A small video camera sits in the forked nose of a quadcopter, held from both sides. Design the left-hand holder.

It hangs on an upright post, 5 mm across, between two plates 28 mm apart. Datum: the post's axis at mid-height. The camera's flank is 9.5 mm inboard. Its tilt axis lies 14 mm aft, at mid-height. The flank has two M2 threads, one on that axis and one 5.5 mm behind it when the camera is level. The plates are cut away from 5 mm inboard of the post, so the camera can swing.

The pilot sets the tilt by hand, from level to 35 degrees up, and clamps it. It must not go further, and nothing may rattle, as this shows in the picture. The camera weighs 9 g. We need 400 a year.

Rattle decides the joint with the post. A collar, 9 mm across, is drilled to 4.9 mm after printing, so it sits tight on the 5 mm post. The gap's full 28 mm would leave no room for the printer's scatter of about 0.3 mm, and a tall part would keep the upper plate off the end of the post. So the collar and the web behind it are 27.6 mm high; the tight bore still holds them in height.

From the collar a 3 mm web runs aft past the tilt axis. A 16 mm boss stands 4 mm inboard from it and meets the camera's flank. This broad face gives the clamped screws their friction.

The front screw passes through a 2.1 mm hole and is the pivot. The rear one runs in an arc slot of 5.5 mm radius and 2.5 mm width. As the nose tilts up, this screw swings down. The slot's centre line covers 28.75 degrees. At each end the rear M2 screw's play of 0.25 mm adds about 2.6, and the front screw's 0.05 mm another 0.5, so the camera reaches 0 and 35 and goes no further. A 2.5 mm front hole would give 2.6 degrees in place of this 0.5, and let the camera go about 2.1 too far at either end. So the front hole is left out of the print and drilled. Nor can the slot's ends stay as printed: at 5.5 mm radius, 0.3 mm of scatter is 3 degrees. The slot is printed 0.3 mm short at each end, then milled out to its length with a 2.5 mm cutter, in the same clamping as the front hole.

Collar, web, boss and slot point in different directions, and only 400 are needed, so the part is printed in nylon powder.

The model, in FreeCAD, shows the part drilled and milled:

```python
"""Left camera cheek."""

import math
import FreeCAD as App
import Part
from FreeCAD import Vector

LEAD_IN = 0.3
TUBE = 25
PLATE_T = 3
MOUNT_T, MOUNT_EAR = 3.5, 3
TUBE_Z = MOUNT_EAR + MOUNT_T + TUBE / 2
LOWER_Z = TUBE_Z - TUBE / 2 - PLATE_T
UPPER_Z = TUBE_Z + TUBE / 2
NOSE_POST = (19, -145)
POST_L = UPPER_Z - LOWER_Z
CAMERA = 19
CAMERA_Y = -131
TILT_MAX = 35
CAMERA_LOCK, CAMERA_HOLE = 5.5, 2.5  # from the tilt axis back to the second pair of screws
COLLAR_OD = 9
PIVOT_HOLE = 2.1  # drilled after printing; the slot's ends are milled in the same clamping
CHEEK_BORE = 4.9  # drilled, and tight on the nose posts, so that the camera can't rattle
CHEEK_PLAY = 0.4  # in height between the plates, for the printer's scatter
WEB_X, WEB_T, WEB_TO, BOSS_D = 13.5, 3, -120, 16
side = 1


def polar(radius, angle):
    a = math.radians(angle)
    return Vector(radius * math.cos(a), radius * math.sin(a), 0)


inner, back, pivot = WEB_X - NOSE_POST[0], WEB_TO - NOSE_POST[1], CAMERA_Y - NOSE_POST[1]
spare = math.degrees((CAMERA_HOLE - 2 + PIVOT_HOLE - 2) / 2 / CAMERA_LOCK)  # the play of both screws
height = POST_L - CHEEK_PLAY
yz = App.Placement(Vector(0, 0, 0), App.Rotation(Vector(1, 1, 1), 120)).toMatrix()  # x to y, y to z, z to x

plan = [(inner, 3), (-COLLAR_OD / 2 + 0.5, 0), (3, 2), (inner + WEB_T, 8), (inner + WEB_T, back), (inner, back)]
points = [Vector(x, y, -height / 2) for x, y in plan]
web = Part.Face(Part.makePolygon(points + points[:1])).extrude(Vector(0, 0, height))
corners = [e for e in web.Edges if e.CenterOfMass.y > back - 0.01 and abs(e.CenterOfMass.z) < 0.01]
web = web.makeFillet(1, corners)

collar = Part.makeCylinder(COLLAR_OD / 2, height, Vector(0, 0, -height / 2))
bore = Part.makeCylinder(CHEEK_BORE / 2, height + 2, Vector(0, 0, -height / 2 - 1))
cheek = collar.fuse(web).removeSplitter().cut(bore)
rims = [e for e in cheek.Edges
        if isinstance(e.Curve, Part.Circle) and abs(e.Curve.Radius - CHEEK_BORE / 2) < 0.01]
cheek = cheek.makeChamfer(LEAD_IN, rims)

boss_t = WEB_X - CAMERA / 2
boss = Part.makeCylinder(BOSS_D / 2, boss_t, Vector(pivot + 2, 0, inner - boss_t))
cheek = cheek.fuse(boss.transformed(yz))

centre = Vector(pivot, 0, -NOSE_POST[0])
hole = Part.makeCylinder(PIVOT_HOLE / 2, 2 * NOSE_POST[0], centre)

r = CAMERA_HOLE / 2
start, end = -spare, spare - TILT_MAX
middle = (start + end) / 2
outer_start = centre + polar(CAMERA_LOCK + r, start)
outer_end = centre + polar(CAMERA_LOCK + r, end)
inner_start = centre + polar(CAMERA_LOCK - r, start)
inner_end = centre + polar(CAMERA_LOCK - r, end)
track = Part.Wire([
    Part.Arc(outer_start, centre + polar(CAMERA_LOCK + r, middle), outer_end).toShape(),
    Part.Arc(outer_end, centre + polar(CAMERA_LOCK, end) + polar(r, end - 90), inner_end).toShape(),
    Part.Arc(inner_end, centre + polar(CAMERA_LOCK - r, middle), inner_start).toShape(),
    Part.Arc(inner_start, centre + polar(CAMERA_LOCK, start) + polar(r, start + 90), outer_start).toShape(),
])
slot = Part.Face(track).extrude(Vector(0, 0, 2 * NOSE_POST[0]))

cheek = cheek.cut(hole.transformed(yz)).cut(slot.transformed(yz))
if side < 0:
    cheek = cheek.mirror(Vector(0, 0, 0), Vector(1, 0, 0))

result = cheek
Part.show(result)
```
